Two battery pins under a small robot's circuit board are live at 7.4 V and lie ahead of the fuse. A tool, a wire end or a metal floor strip must not bridge them. One cover is needed.

Positions are in mm from the floor under the axle, x left, y rear, z up.

- The board's underside is at z 10.4 and its edge at x −40.
- The pins are 1.6 across and stand 1.4 below the board, at (−34,−50.2) and (−29,−50.2), each with a cone of solder.
- A single M3 screw comes down through the board at (−32.5,−58.6), and its tip reaches z 5.6.
- Ahead lies a fixed round ear of radius 4.2, centred at (−32.5,−73.8), between z 6.4 and 10.4.
- The cover must not turn on its screw.
- It carries no load but handling, and stays clear of the floor.

The cover only has to insulate and stay put, so a small PETG print does, laid on its board face with the pockets open upward in use.

Each pin gets a pocket of its own, 4 mm across and 2 mm deep. That leaves 1.2 mm round the pin for solder and 0.6 mm below its end. A 1 mm floor closes the pockets, and 1 mm of plastic stands between them, so the pins are shut off from each other too.

One screw alone would let the piece turn. I therefore extend it forward as a 4 mm thick bar whose end forks round the fixed ear with 0.2 mm of play. The bar's thickness also takes an M3 heat-set insert 4 mm long at the screw. The cover over the pins is thinner, 3 mm, and the lowest plastic stays 6.4 mm above the floor.

The part in build123d (millimetres):

```python
"""Terminal guard. It takes the right rear screw under the board, and shuts in the two pins of the battery's socket, which lie ahead of the fuse."""

from build123d import *

SIDES = (-1, 1)  # right, left
DOWN = (Align.CENTER, Align.CENTER, Align.MAX)
INSERT_D, INSERT_L = 4.0, 4.0  # seat of an M3 heat-set insert
BOARD_T = 1.6
BOARD_TOP = 12.0
BOARD_BOTTOM = BOARD_TOP - BOARD_T
BLOCK_X = 39.2
FLANGE_REAR = -55.4
SCREW_X, SCREW_FRONT, SCREW_PITCH = 32.5, -73.8, 15.2  # the pitch is from the fixed ear's centre to the guard's screw
SCREW_REAR = SCREW_FRONT + SCREW_PITCH
STACK_SCREWS = [(s * SCREW_X, y) for y in (SCREW_FRONT, SCREW_REAR) for s in SIDES]
SHADE_T = 4.0
SHADE_EAR_R = 4.2
GUARD_IN, GUARD_FRONT, GUARD_T, GUARD_WALL, TAIL_POCKET = -26.0, -72.5, 3.0, 1.0, 4.0  # cover over the battery socket's pins
XT_XY = (-31.5, -50.2)
XT_PITCH = 5.0


def row(count, pitch):
    """Places along a line, evenly spaced about its middle."""
    return [(k - (count - 1) / 2) * pitch for k in range(count)]


def corners_at(sketch, points):
    """The corners of a sketch that lie at the given points."""
    return [v for v in sketch.vertices() if any(abs(v.X - x) + abs(v.Y - y) < 0.01 for x, y in points)]


def insert_seats(places, depth=INSERT_L + 1.5):
    """Seats for heat-set inserts, each along -z of its place, with a lead-in."""
    with Locations(*places):
        Cylinder(INSERT_D / 2, depth, align=DOWN, mode=Mode.SUBTRACT)
        Cone(INSERT_D / 2, INSERT_D / 2 + 0.3, 0.3, align=DOWN, mode=Mode.SUBTRACT)


def from_below(x, y, z):
    return Location((x, y, z), (180, 0, 0))


GUARD_INSERT = from_below(*STACK_SCREWS[2], BOARD_BOTTOM - SHADE_T)

pins = [(XT_XY[0] + x, XT_XY[1]) for x in row(2, XT_PITCH)]
with BuildPart() as guard:
    # Bar, with a fork that lies round the fixed ear
    with BuildSketch(Plane.XY.offset(BOARD_BOTTOM)) as bar:
        Polygon((-BLOCK_X, GUARD_FRONT), (GUARD_IN, GUARD_FRONT), (GUARD_IN, FLANGE_REAR + 0.6), (-BLOCK_X, FLANGE_REAR + 0.6), align=None)
        fillet(corners_at(bar, [(-BLOCK_X, FLANGE_REAR + 0.6)]), 1.5)
        with Locations(STACK_SCREWS[0]):
            Circle(SHADE_EAR_R + 0.2, mode=Mode.SUBTRACT)
    extrude(amount=-SHADE_T)
    # Cover with a pocket for each pin
    with BuildSketch(Plane.XY.offset(BOARD_BOTTOM)):
        with Locations(XT_XY):
            SlotCenterToCenter(XT_PITCH, TAIL_POCKET + 2 * GUARD_WALL)
            Rectangle(XT_PITCH + TAIL_POCKET + 2 * GUARD_WALL, XT_XY[1] - FLANGE_REAR, align=(Align.CENTER, Align.MAX))
    extrude(amount=-GUARD_T)
    with Locations(*[(x, y, BOARD_BOTTOM) for x, y in pins]):
        Cylinder(TAIL_POCKET / 2, GUARD_T - GUARD_WALL, align=DOWN, mode=Mode.SUBTRACT)
    insert_seats([GUARD_INSERT], SHADE_T)

result = guard.part
```
